- Upright that separates the compartments of a pen row in a writing box: ink, pens, stamps, ink.
- Three to a box, so 600 a year.
- The row is 50 mm from the front wall's inner face to the partition behind it. The wall is 12 mm thick and the partition 9 mm; both can be grooved up to 3 mm deep.
- Its foot stands on the row's floor.
- The box's rim slopes at 7.1°. Above the floor it is 42.5 mm high at the partition and 48.8 mm at the front wall. When the box is shut, a leather-covered flap hangs 0.5 mm above the rim.
- The end compartments must stay 50 mm long for 46 mm inkwells, so thickness comes out of the pen and stamp spaces.
- Load: a nudge from a full inkwell, a few newtons. Ink may be spilt on it.

A 4 mm mahogany board is enough for a nudge, since it is held in grooves at both ends and stands on the floor. It also takes little from the pens and stamps.

It is 55.4 mm long: the 50 mm row plus 2.7 mm into each groove. The grooves are 3 mm deep, so 0.3 mm stays free at each end. A divider that touched bottom would hold the partition off its place when the box is glued up.

The top is cut at 7.1° to lie level with the rim. Any higher and it would use up the 0.5 mm under the flap; much lower and pens could slide over it when the box is tilted. With that slope the piece has a front and a back, so it is routed to outline and not just sawn off a strip. Varnish keeps ink from soaking in.

The part in CadQuery (millimetres):

```python
"""Divider."""

from math import atan, cos, tan
import cadquery as cq

DEPTH = 256
HEIGHT = 140
HINGE_Z, JOINT_Z = HEIGHT / 2, 102  # the lid joint, at the back and at the front
SLOPE = atan((JOINT_Z - HINGE_Z) / DEPTH)
GAP = 0.4  # between the shut rims
BAIZE = 1.5
WALL = 12
HOUSING = 3
END_ROOM = 0.3  # at each end of a board that goes in between others
PEN_ROW = 50
DIVIDER = 4
FLOOR_Z = 44
FLOOR_T = 6
FLOOR_TOP, HOUSED = FLOOR_Z + FLOOR_T, HOUSING - END_ROOM
PARTITION_Y = WALL + PEN_ROW - DEPTH / 2


def rim_z(y):
    """The height of the base's rim at y, as seen from the divider's place in it."""
    to_hinge = DEPTH / 2 - PARTITION_Y - y
    return HINGE_Z - BAIZE - FLOOR_TOP + to_hinge * tan(SLOPE) - GAP / 2 / cos(SLOPE)


FRONT, BACK = -PEN_ROW - HOUSED, HOUSED

result = (
    cq.Workplane("YZ")
    .polyline([(FRONT, 0), (BACK, 0), (BACK, rim_z(BACK)), (FRONT, rim_z(FRONT))])
    .close()
    .extrude(DIVIDER / 2, both=True)
)
```
